If a linear axis overruns its limit sensor, its carriage must land softly on the end of the module. Two identical pads at each end take the blow.

- Moving mass about 20 kg, top speed 0.8 m/s: 6.4 J. The screw, its coupling and the motor's rotor, together about 0.65 kg cm² at 2400 rpm, add 2.1 J. With the motor dead, that is 8.5 J for two pads.
- At the end of its working stroke the carriage stands 24 mm from the flat aluminium end face.
- Under control the carriage stops within 10.2 mm, and then must not touch the pads.
- The carriage strikes with two flat areas, each 34 mm wide and 27 mm high. The pads sit opposite their middles.
- Guide rails and a turning screw run below these areas, so no part may come loose and drop.
- Dry and indoors, with a trace of grease.
- 400 pads a year.

A block of rubber absorbs the blow with no moving parts. At 400 a year a mould isn't worth its cost, so the pad is a plain shape cut from 10 mm sheet.

Thickness comes from the gap. Of the 24 mm, 10 mm of rubber leaves 14 mm free, so a controlled stop of 10.2 mm never reaches the pad.

The face is 30 x 24 mm, a little smaller than the 34 x 27 mm area that strikes it. The whole pad is therefore loaded evenly, even if it is glued on slightly off centre. Its volume is 7.2 cm³, and half of 8.5 J makes 0.59 J/cm³. The rubber's hardness should be settled by a drop test at that energy.

The flat back is glued to the end face over its full 7 cm². This needs no screw, which the carriage could strike or which could fall among the rails. The corners have a 2 mm radius.

The model, in build123d:

```python
"""X buffer. Its glued back lies on z = 0; x is its width and y its height on the end face."""

from functools import cache
from build123d import *

BUFFER_T = 10
X_PAD = (30, 24)
PLANES = {"x": Plane.YZ, "y": Plane.XZ, "z": Plane.XY}
RIGHT = (1, 0, 0)
BACK = (0, 1, 0)
UP = (0, 0, 1)
WAYS = {"x": RIGHT, "y": BACK, "z": UP}
CENTRE = [(0, 0)]


def point(axis, spot, level):
    """A sketch's point at a level along its axis."""
    return {"x": (level, *spot), "y": (spot[0], level, spot[1]), "z": (*spot, level)}[axis]


def about(w, h, u=0, v=0):
    """The bounds of a rectangle about its middle."""
    return u - w / 2, u + w / 2, v - h / 2, v + h / 2


def push(sketch, axis, start, end, mode):
    extrude(Pos(point(axis, (0, 0), start)) * (PLANES[axis] * sketch), amount=end - start, dir=WAYS[axis], mode=mode)


def pad(axis, bounds, start, end, r=0, at=CENTRE, mode=Mode.ADD):
    """Extrudes a rectangle, or a pattern of them."""
    u0, u1, v0, v1 = bounds
    with BuildSketch(mode=Mode.PRIVATE) as s:
        with Locations(*[(u + (u0 + u1) / 2, v + (v0 + v1) / 2) for u, v in at]):
            w, h = abs(u1 - u0), abs(v1 - v0)
            if 2 * r > min(w, h) - 0.001:
                SlotOverall(max(w, h), min(w, h), rotation=90 * (h > w))
            elif r:
                RectangleRounded(w, h, r)
            else:
                Rectangle(w, h)
    push(s.sketch, axis, start, end, mode)


def buffer_pad(size):
    with BuildPart() as p:
        pad("z", about(*size), 0, BUFFER_T, 2)
    return p.part


@cache
def make_x_buffer():
    return buffer_pad(X_PAD)


result = make_x_buffer()
```
